- Seals the joint between a suction fan's outlet and the exhaust duct beside it, so that damp air stays off the electronics.
- Datum: centre of the outlet; width is level, height upright.
- Fan side: opening 22.5 wide at most and 21 mm high, with a rim 2 mm wide.
- Duct side: window 22 x 21 mm in an upright wall whose side edges are rounded.
- Gap between the faces: 2.1 to 2.4 mm, growing to as much as 3 mm halfway across the rim's upright sides.
- The gasket is glued to the duct, which is then lowered into place past the fan, so the foam slides on the fan's rim.
- Pressure is that of a small fan; the air is wet. 200,000 a year.

The gap is uneven and the pressure low, so a soft closed-cell foam suits it better than solid rubber. It also lets the duct slide down past the fan without much force. A flat ring is simply cut from sheet on a steel-rule die.

The thickness follows from the gap. At 3 mm the foam is squeezed by 0.6 to 0.9 mm over most of the joint. Where the duct's edges round away, the inner half of the rim still squeezes it. A 2.5 mm sheet would be squeezed by only 0.1 mm where the gap is 2.4 mm.

Outside it measures 27.4 x 26 mm, which covers the fan's rim on all sides. The hole is 21.4 x 20 mm, slightly inside the duct's window, so the full width of the rim has foam on it.

The part in CadQuery (millimetres):

```python
"""Outlet gasket, drawn lying flat: x is its width, y its height, and the face on the duct is z = 0."""

import cadquery as cq

OUTLET = (22, 21)
OUTLET_GASKET = (27.4, 26, 3)


def plate(length, width, height, r):
    return cq.Workplane("XY").rect(length, width).extrude(height).edges("|Z").fillet(r)


result = plate(*OUTLET_GASKET, 1).cut(plate(OUTLET[0] - 0.6, OUTLET[1] - 1, OUTLET_GASKET[2], 1))
```
